We need the thumb piece for a small analogue joystick on a phone gimbal's handle, 100,000 a year. Measure heights from the joystick's pivot. Its steel lever is 2 mm in diameter and ends 7.8 mm up. The joystick's body ends 2.4 mm up, and the lever also pushes down to work a switch. The lever tilts 7 degrees to every side. It passes a 7.2 mm hole in a window whose outer face lies 6 mm up. The cap goes on last, from outside, by hand and without adhesive, and must not touch the window at full tilt. It carries thumb pressure only, outdoors, with dry or sweaty hands.

A soft, tough material grips both the thumb and the lever, so I mould the cap in TPU. Its 1.8 mm bore stretches over the 2 mm lever, with a 2.5 mm mouth to find it, and the lever's end meets the roof of the bore.

The stem is 4.8 mm across. At 7 degrees it moves 0.7 mm sideways in the plane of the window's face, which leaves more than 0.4 mm in the 7.2 mm hole. The disc is 13 mm across and starts 7.5 mm above the pivot. Its rim dips by about 0.8 mm at full tilt and still clears the window by 0.6 mm. The stem ends 1.6 mm above the joystick's body, so the push switch has its stroke.

A low ring round a shallow dish keeps the thumb centred. The mould parts through the disc, and a plain core pin forms the bore.

The model, in build123d:

```python
"""Joystick cap. z points out toward the thumb, from the handle's axis; the joystick's pivot lies at z = 13.6."""

from functools import cache
from build123d import *

STICK_D = 13
STICK_Y0 = 21.1
STICK_Y1 = 23.5
STICK_NECK = 4.8
PANEL_Y = 11
ADD = Mode.ADD


def point(frame, *xyz):
    return (frame * Pos(*xyz)).position


def way(frame, *xyz):
    return point(frame, *xyz) - frame.position


def outline(*corners):
    """A face through corners: (x, y), (x, y, radius) where it is rounded, or (x, y, "arc") for a point that an arc passes."""
    edges, spots = [], [Vector(c[0], c[1]) for c in corners]
    for k, corner in enumerate(corners):
        after = (k + 1) % len(corners)
        if corner[2:] == ("arc",):
            edges.append(Edge.make_three_point_arc(spots[k - 1], spots[k], spots[after]))
        elif corners[after][2:] != ("arc",):
            edges.append(Edge.make_line(spots[k], spots[after]))
    face = Face(Wire(edges))
    for corner, spot in zip(corners, spots):
        if corner[2:] not in ((), ("arc",)):
            face = face.fillet_2d(corner[2], [face.vertices().sort_by_distance(spot)[0]])
    return face if face.normal_at().Z > 0 else -face


def rearward(y, x=0, z=0):
    """A sketch plane at y that faces -y, with its x along x and its y along z."""
    return Pos(x, y, z) * Rot(90, 0, 0)


def turned(corners, place=Pos(), mode=ADD):
    """Revolves an outline of radii and heights about the z of its place."""
    return revolve(place * rearward(0) * outline(*corners), Axis(place.position, way(place, 0, 0, 1)), mode=mode)


@cache
def make_joystick_cap():
    with BuildPart() as part:
        r, low = STICK_D / 2, PANEL_Y + 6.6
        turned([(0, STICK_Y0 + 0.3), (0.9, STICK_Y0 + 0.3), (0.9, low + 0.3), (1.25, low), (STICK_NECK / 2 - 0.04, low),
                (STICK_NECK / 2, STICK_Y0), (r, STICK_Y0),
                (r - 0.03, STICK_Y1 - 0.3, 0.4), (r - 1.1, STICK_Y1 - 0.3), (r - 1.3, STICK_Y1), (r - 1.9, STICK_Y1),
                (r - 2.6, STICK_Y1 - 0.4), (0, STICK_Y1 - 0.5)])
    return part.part


result = make_joystick_cap()
```
